- Top half of the handle of a car charging connector; everything else is fitted into it from below. Held in one hand, outdoors, dropped 1 m onto concrete. 20,000 a year.
- Datum: centre of the handle's front face, sizes in mm. The axis runs back 77, then bends down 25° for another 81.5. The lower half meets this one along it.
- Nose: spigot 48 across, with a key at each side, 3 thick, 2.5 long and 55 across the pair; an O-ring 45 x 2 on a 45 seat, 6.3 to 9 back; behind it a flange 56 across, with a flat 24 above the axis.
- Stop button: 23 x 19, centred 52 back. Its circuit board's face lies 23.5 above the axis, with screws 16.5 before and behind. The button's top is 9.4 above the board, its stroke 1.2. A flange 1.2 wide all round, its top 5.2 above the board, keeps it in. A silicone brim on the board, 1 thick and 3.2 wider than the button all round, must be squeezed.
- Cable: 16 across, on the axis. Its clamp screws on 133 back, 13 to each side, seats 2 below the axis. Pull 200 N.
- Screws for the lower half: 22 back at ±24, and 110 back at ±14.
- Boot at the tail: neck 32 across.

Since all the inner parts are laid in from below, this half carries most of the seats and the other is little more than a lid. I mould it in PC V0, a tough plastic for something that gets dropped, with 2.8 mm walls. The mould parts along the bent seam at the widest line, so both halves draw freely.

At the front, one wall surrounds the upper half of the spigot and is slotted for the keys. A second rib, bored 48.2 mm, closes on the O-ring: a 1.6 mm gap squeezes the 2 mm cord by 20%. The nose's flange lies behind that rib, so a pull on the cable ends there.

The cable lies in a saddle of two ribs, centred 5.5 mm behind the clamp screws: the cable slopes there, so that is straight across it from the clamp. The grip narrows to about 48 mm for the hand.

A thumb recess surrounds the button, its floor 8.8 mm above the board. The button stands 0.6 mm proud and goes 0.6 mm under when pressed. Along the seam, a rebate 2 mm deep takes the lower half's tongue and the sealant.

The part in CadQuery (millimetres):

```python
"""Upper handle. The origin is the centre of its front face; +Z points forward and -Y is up."""

import math
import cadquery as cq

DRAFT = 1
CABLE_D = 16
CLAMP_X = 13
CLAMP_SEAT = 2
TOOTH = 1.6
TOOTH_PITCH = 6
BEND, HEAD, GRIP, BEND_R, HANDLE_WALL = 25, 77, 81.5, 120, 2.8
TAIL = cq.Location(cq.Vector(0, 0, -HEAD), cq.Vector(1, 0, 0), BEND) * cq.Location(cq.Vector(0, 0, -GRIP))
ROWS = [(34.5, 34.5, 32.5, 11.5, 28.5, 4.2), (35, 35, 33, 12, 30, 3.8), (34.5, 34, 33, 13, 32, 3.4), (31.5, 30, 30.5, 16, 33.5, 3.2),
        (27, 26, 26, 20.5, 33.5, 3), (24.5, 24.5, 21, 24, 31.5, 2.6), (24, 24.5, 16.5, 23.5, 28, 2.3), (25, 25, 14.5, 21.5, 26, 2.2),
        (24.5, 24.5, 14.5, 20, 24.5, 2.2), (22, 22, 14, 17, 22, 2.2), (18.5, 18.5, 13, 13, 18.5, 2.3)]
SPIGOT_D = 48
SPIGOT_L = 9
SEAL_L = 2.7
RIB = 2.5
BUTTON_Z = -52
BUTTON_W = 23
BUTTON_L = 19
FACET = 32.3
SWITCH = cq.Plane((0, -23.5, BUTTON_Z), (1, 0, 0), (0, -1, 0))  # face of the button board
SWITCH_HOLES = [(0, 16.5), (0, -16.5)]
BRIM = 1
LEDGE = 5.2
CLAMP_Z, SADDLE_Z = -133, -138.5
BOOT_NECK = 32
HANDLE_SCREWS = [(s * x, z) for s in (1, -1) for x, z in ((24, -22), (14, -110))]


def front(x, y, z):
    return cq.Plane((x, y, z), (1, 0, 0), (0, -1, 0)).location


def flare(length, draft=DRAFT):
    """How far a drafted wall moves sideways over its length."""
    return length * math.tan(math.radians(draft))


def pegs(places, d, length, draft=DRAFT):
    """Round bosses or cored holes, d across where they start; a negative draft widens them."""
    end = d / 2 - flare(length, draft)
    peg = cq.Workplane("XZ").polyline([(0, 0), (d / 2, 0), (end, length), (0, length)]).close().revolve().val()
    return cq.Workplane().newObject([peg.moved(place) for place in places])


def spine(past=0):
    """The handle's bent centre line, as an open chain in the YZ plane."""
    angle = math.radians(BEND)
    sin, cos = math.sin(angle), math.cos(angle)
    bend = BEND_R * math.tan(angle / 2)
    return (
        cq.Workplane("YZ")
        .moveTo(0, past)
        .lineTo(0, bend - HEAD)
        .threePointArc(
            (BEND_R * (1 - math.cos(angle / 2)), bend - HEAD - BEND_R * math.sin(angle / 2)),
            (bend * sin, -HEAD - bend * cos),
        )
        .lineTo((GRIP + past) * sin, -HEAD - (GRIP + past) * cos)
    )


def spine_y(z):
    return max(0, (-HEAD - z) * math.tan(math.radians(BEND)))


def handle_body(inset=0):
    """The handle's outer form, or with inset the room in it, which runs out at both ends."""
    rows = [[3 * a - 3 * b + c for a, b, c in zip(*ROWS[:3])], *ROWS, [a - 3 * b + 3 * c for a, b, c in zip(*ROWS[-3:])]]
    between = [[(9 * (b + c) - a - d) / 16 for a, b, c, d in zip(*rows[k:k + 4])] for k in range(len(ROWS) - 1)]
    rows = [row for pair in zip(ROWS, between) for row in pair] + ROWS[-1:]
    path, steps = spine().wire().val(), len(rows) - 1
    sections = []
    for k, (half, belly, across, up, crown, full) in enumerate(rows):
        shrink = 1 - inset / math.hypot(across, up)
        half, belly, across, up, crown = half - inset, belly - inset, min(across * shrink, half - inset - 0.9), up * shrink, crown - inset
        along = path.tangentAt(k / steps)
        lean = along.y / along.z * (rows[min(k + 1, steps)][0] - rows[k - 1][0]) * steps / path.Length() / 2  # keeps the widest line on the seam
        flank = [(math.sqrt(half**2 - (half**2 - across**2) * t**2) - lean * up * t * (1 - t**2), -up * t) for t in (1, 2 / 3, 1 / 3)]
        flank += [(half * c + lean * belly * s * c**2, belly * s) for c, s in [(math.cos(t * math.pi / 10), math.sin(t * math.pi / 10)) for t in range(5)]]
        top = [(across * t / 5, -up - (crown - up) * (1 - abs(t / 5) ** full)) for t in range(-5, 6)]
        around = [*flank, (0, belly), *[(-x, y) for x, y in flank[::-1]]]
        past = 0.1 * inset * ((k == 0) - (k == steps))
        plane = cq.Plane(path.positionAt(k / steps) - along * past, (1, 0, 0), -along)
        sections.append(
            cq.Workplane(plane)
            .spline(top, parameters=list(range(len(top))))
            .spline(around, parameters=list(range(len(around))))
            .wire()
            .val()
        )
    return cq.Workplane(obj=cq.Solid.makeLoft(sections))


def upper_side(lift=0):
    """All that lies over the handle's seam."""
    return spine(60).hLineTo(-100).vLineTo(60).close().extrude(100, both=True).translate((0, -lift, 0))


def nose_ribs(side):
    """The shoulder wall and the rib that closes on the O-ring, in the shell on that side"""
    shoulder = (
        cq.Workplane("YZ")
        .polyline([(0, 1), (0, -RIB + 0.3), (side * 40, -RIB - 0.1), (side * 40, 1)])
        .close()
        .extrude(40, both=True)
    )
    rib = (
        cq.Workplane("YZ", origin=(0, 0, SEAL_L / 2 - SPIGOT_L))
        .polyline([(0, 1), (0, -1), (side * 40, -1.4), (side * 40, 1.4)])
        .close()
        .extrude(40, both=True)
    )
    return (
        shoulder.union(rib)
        .cut(cq.Workplane().circle(SPIGOT_D / 2 + 0.1).extrude(15, both=True))
        .cut(cq.Workplane().box(SPIGOT_D + 7.4, 3.2, 2 * RIB + 1))
    )


def handle_ends():
    """Draft on the shoulder, and a round seat for the boot."""
    return (
        cq.Workplane("YZ")
        .polyline([(0, -0.1), (50, -0.7), (50, 1), (-50, 1), (-50, -0.7)])
        .close()
        .extrude(50, both=True)
        .union(pegs([TAIL * cq.Location(cq.Vector(0, 0, -1))], BOOT_NECK, 3, 0))
    )


def button_outline(more=0, rise=0):
    return (
        cq.Sketch()
        .trapezoid(BUTTON_W + 2 * more / math.tan(math.radians(86 / 2)), BUTTON_L + 2 * more, 86, angle=180)
        .vertices()
        .fillet(4 + more)
        .moved(cq.Location(cq.Vector(0, 0, rise)))
    )


def recess_outline(more=0, rise=0):
    return (
        cq.Sketch()
        .rect(BUTTON_W + 2 + 2 * more, 40 + 2 * more)
        .vertices()
        .fillet(4 + more)
        .moved(cq.Location(cq.Vector(0, 0, rise)))
    )


clamp_bosses = [front(s * CLAMP_X, spine_y(CLAMP_Z) + CLAMP_SEAT, CLAMP_Z) for s in (1, -1)]
bosses = [front(x, spine_y(z), z) for x, z in HANDLE_SCREWS] + clamp_bosses
switch_holes = [SWITCH.location * cq.Location(cq.Vector(x, y, 0)) for x, y in SWITCH_HOLES]

room = handle_body(HANDLE_WALL).cut(nose_ribs(-1))
# the cable's saddle
cable = pegs([TAIL], CABLE_D, GRIP, 0)
for z in (SADDLE_Z - TOOTH_PITCH / 2, SADDLE_Z + TOOTH_PITCH / 2):
    root = TOOTH / 2 + flare(35, 0.5)
    tooth = (
        cq.Workplane("YZ", origin=(0, spine_y(z) - 1, z))
        .polyline([(0, TOOTH / 2), (-35, root), (-35, -root), (0, -TOOTH / 2)])
        .close()
        .extrude(25, both=True)
    )
    room = room.cut(tooth.cut(cable))
button_wall = (
    cq.Workplane(SWITCH)
    .placeSketch(button_outline(3.2, 0.8 * BRIM), button_outline(3.2 + flare(12), 0.8 * BRIM + 12))
    .loft()
)
room = room.cut(pegs(bosses, 6, 40, -0.5)).cut(pegs(switch_holes, 4.8, 12, -DRAFT)).cut(button_wall)

rebate = (
    handle_body(HANDLE_WALL / 2 - 0.05)
    .cut(upper_side(2))
    .cut(cq.Workplane(origin=(0, 0, -SPIGOT_L - 1)).box(200, 200, 100, centered=(True, True, False)))
)

thumb_recess = (
    cq.Workplane("XZ", origin=(0, -FACET, BUTTON_Z - 8.5))
    .placeSketch(recess_outline(), recess_outline(flare(5, 10), 5))
    .loft()
)
button_hole = cq.Workplane(SWITCH).placeSketch(button_outline(0.25)).extrude(12)
button_ledge = (
    cq.Workplane(SWITCH)
    .placeSketch(button_outline(1.5 + flare(LEDGE)), button_outline(1.5, LEDGE))
    .loft()
)

result = (
    handle_body()
    .intersect(upper_side())
    .cut(room)
    .cut(handle_ends())
    .cut(rebate)
    .union(pegs(bosses, 6, 8, -0.5))
    .cut(thumb_recess)
    .cut(button_hole)
    .cut(button_ledge)
    .cut(pegs(bosses, 2.5, 17, 0.5))
    .cut(pegs(switch_holes, 1.8, 5.8, 0))
)
```
